A 13 kg control cabinet stands in a robot's frame on two rails, and has to come out without anyone reaching under it. Design the rail; a year's need is 100. Measure rearwards from the front foot's axis. The rail rests on two feet, 12 mm across flats, at 0 and 245 mm. The front foot already carries an M4 cap screw whose head is 7 mm across and 4 mm high; the rear foot has an M4 thread, reached from above. The cabinet's flat underside runs from −46 to 206 mm and has M4 nuts at −26 and 126 mm above the rail's middle line. The robot drives over door sills with it.

Only the rear is open to a screwdriver, so the rail locates itself in front and is screwed down behind.

An 8 mm hole drops over the 7 mm screw head on the front foot and stops the cabinet from sliding. At the rear, 39 mm past the cabinet, a screw goes down through a 4.5 mm hole. With its ends the rail is 296 mm long.

The thickness is 5 mm, because the 4 mm screw head must stay below the cabinet's floor. The two screws into the cabinet come from below with sunk heads.

The highest stress in the free tail lies at the cabinet's rear edge. The rear foot carries about 21 N per rail, so 21 N × 39 mm = 0.8 N m on a 25 x 5 mm section: 8 MPa, with ample room for jolts. Laser-cut 6061 plate, drilled in a jig, is enough, and the rail is the same left and right.

CAD program (FreeCAD, mm):

```python
"""Box runner: the cabinet's rail. y runs rearwards from the cabinet's middle, so the front foot's axis lies at y = -80."""

import FreeCAD as App
import Part
from FreeCAD import Vector

CLEAR = {2: 2.4, 2.5: 2.9, 3: 3.4, 4: 4.5, 5: 5.5, 6: 6.6, 8: 9, 10: 11}

RUNNER = (25, 5)
RUNNER_SCREW_Y = (-106, 46)
BOX_FEET_Y = (-80, 165)


def runner_holes():
    t = RUNNER[1]
    r = CLEAR[4] / 2
    sink = 9
    tools = []
    for y in RUNNER_SCREW_Y:
        tools.append(Part.makeCylinder(r, t + 2, Vector(0, y, -1)))
        tools.append(Part.makeCone(sink / 2, r, sink / 2 - r, Vector(0, y, 0)))
    for y, d in zip(BOX_FEET_Y, (8, CLEAR[4])):
        tools.append(Part.makeCylinder(d / 2, t + 2, Vector(0, y, -1)))
    return tools


x = RUNNER[0] / 2
y0, y1 = RUNNER_SCREW_Y[0] - x, BOX_FEET_Y[1] + x

plate = Part.makeBox(2 * x, y1 - y0, RUNNER[1], Vector(-x, y0, 0))
corners = [e for e in plate.Edges if abs(e.CenterOfMass.z - RUNNER[1] / 2) < 1e-6]
plate = plate.makeFillet(3, corners)

result = plate.cut(runner_holes()).removeSplitter()
Part.show(result)
```
